- Closes the outer end of a floor lamp's tubular leg, so that no sharp edge meets an ankle or a door frame.
- The tube is 18 mm wide and 38 high outside, with a 1 mm wall. Its outside corners are 8.5 mm in radius on top and 2 mm below.
- A steel bar inside the tube ends 6 mm short of the tube's end.
- It goes on by hand, without tools, and must hold against knocks from shoes although the tube's bore varies a little.
- 100,000 a year, five to a lamp; dry rooms.

A push-in plug needs no screw or glue, and polypropylene is cheap and tough enough to be kicked. It is moulded.

The visible plate follows the tube's outline, 3 mm thick, with its outer edge rounded to 0.8 mm. The plug behind it is 5.5 mm deep, which stops 0.5 mm short of the steel bar.

The plug's body is 0.1 mm smaller than the bore all round, so it never jams. Grip comes from six small ribs: one above, one below and two on each side. They taper from just inside the bore at the tip to 0.3 mm proud at the plate, so the cap starts easily and the ribs crush to suit each tube.

The plug is hollow, with a wall of about 1.5 mm, and the hollow runs 1 mm into the plate. That leaves 2 mm of face, so it doesn't sink as it cools.

The part in FreeCAD (millimetres):

```python
"""End cap."""

import math

import FreeCAD as App
import Part
from FreeCAD import Vector

DRAFT = 1
LEG_W = 18
LEG_H = 38
LEG_T = 1
LEG_CROWN, LEG_CORNER = 8.5, 2
CAP_T = 3
CAP_PLUG, CAP_WALL, CAP_CRUSH = 5.5, 1.6, 0.3  # its ribs stand CAP_CRUSH proud of the leg's bore


def leg_section(inset=0, z=0, shrink=0):
    """Round top and flat bottom; the origin is the middle of the underside."""
    x = LEG_W / 2 - inset - shrink
    y0 = inset + shrink
    y1 = LEG_H - inset - shrink
    crown = LEG_CROWN - inset - shrink
    corner = max(LEG_CORNER - inset, 0.5) - shrink
    up = Vector(0, 0, 1)
    return Part.Wire([
        Part.makeLine(Vector(-x + corner, y0, z), Vector(x - corner, y0, z)),
        Part.makeCircle(corner, Vector(x - corner, y0 + corner, z), up, 270, 360),
        Part.makeLine(Vector(x, y0 + corner, z), Vector(x, y1 - crown, z)),
        Part.makeCircle(crown, Vector(x - crown, y1 - crown, z), up, 0, 90),
        Part.makeLine(Vector(x - crown, y1, z), Vector(-x + crown, y1, z)),
        Part.makeCircle(crown, Vector(-x + crown, y1 - crown, z), up, 90, 180),
        Part.makeLine(Vector(-x, y1 - crown, z), Vector(-x, y0 + corner, z)),
        Part.makeCircle(corner, Vector(-x + corner, y0 + corner, z), up, 180, 270),
    ])


def drafted_leg(inset, z0, z1, draft):
    """Leg section at z0, narrowing by the draft angle towards z1."""
    shrink = abs(z1 - z0) * math.tan(math.radians(draft))
    return Part.makeLoft([leg_section(inset, z0), leg_section(inset, z1, shrink)], True, True)


cap = drafted_leg(0, 0, CAP_T, 2)
cap = cap.makeFillet(0.8, [e for e in cap.Edges if all(v.Z > CAP_T - 0.01 for v in e.Vertexes)])
plug = drafted_leg(LEG_T + 0.1, 0, -CAP_PLUG, DRAFT)

# crush ribs
side, end = LEG_W / 2 - LEG_T - 0.6, LEG_T + 0.6
ribs = [
    Part.makeCone(0.55, 0.6 + CAP_CRUSH, CAP_PLUG, Vector(x, y, -CAP_PLUG))
    for x, y in [(0, end), (0, LEG_H - end)] + [(x, y * LEG_H) for x in (-side, side) for y in (0.2, 0.7)]
]

pocket = drafted_leg(LEG_T + CAP_WALL, -CAP_PLUG, 1, DRAFT)

result = cap.multiFuse([plug] + ribs).cut(pocket).removeSplitter()
Part.show(result)
```
